Two upright bars carry the plate that holds all the controls in a machine's cabinet. Please design the bar.

Heights are from the upper face of the cabinet's steel floor. The underside of the steel top rail, a square tube with corners rounded to 4 mm, lies at 298.5 mm, and the bar stands between the two. The controls plate lies against the bar's front face and is held by M5 screws on the bar's centre line, at 42.5 and 278.5 mm. That face must stand 1 mm proud of the rail's inner face, so that the plate clears the rail. Behind it there are 31 mm to the cabinet wall, which is welded on after the bars, and from then on nobody can reach in there.

The equipped plate weighs 7 kg, shared by both bars, with its centre of gravity at most 60 mm in front of them. Dry indoor use. We need 100 a year.

Nobody can hold a nut behind the bar, so the bar itself has to carry the threads. Flat bar of 30 x 6 mm in S235 does that: M5 gets 6 mm, or 7.5 pitches. Folded sheet would need added nuts.

The bar is sawn to 298.5 mm, the distance from floor to rail, and welded at both ends. With its face 1 mm proud of the rail, 5 of its 6 mm still lie under the rail, but the rail's rounded corner takes up 4 of them and only the last 1 mm touches. So the top weld runs along the bar's back, before the cabinet wall goes on, and the front stays free of weld there for the plate.

Strength is no issue. Half of 70 N at 60 mm is 2,100 N mm. At a threaded hole, where 25 mm of width remain, that gives 14 N/mm².

Two tapped through holes are the only other work. The bar is coated together with the frame.

CAD program (CadQuery, mm):

```python
"""Plate bar. Y points up, and y = 0 lies 148.5 above the floor's upper face; the front face is at z = 0."""

import cadquery as cq

cabinet_h = 360
sheet_t = 1.5
tube = 30
bay_h = cabinet_h - 2 * tube
bar_w, bar_t = 30, 6
plate_rise = 12
plate_screws = (356, 236)

result = (
    cq.Workplane("XY")
    .center(0, sheet_t / 2)
    .rect(bar_w, bay_h - sheet_t)  # from the floor to the top rail
    .extrude(-bar_t)
    .faces(">Z")
    .workplane(origin=(0, plate_rise, 0))
    .pushPoints([(0, -plate_screws[1] / 2), (0, plate_screws[1] / 2)])
    .hole(5)  # M5
)
```
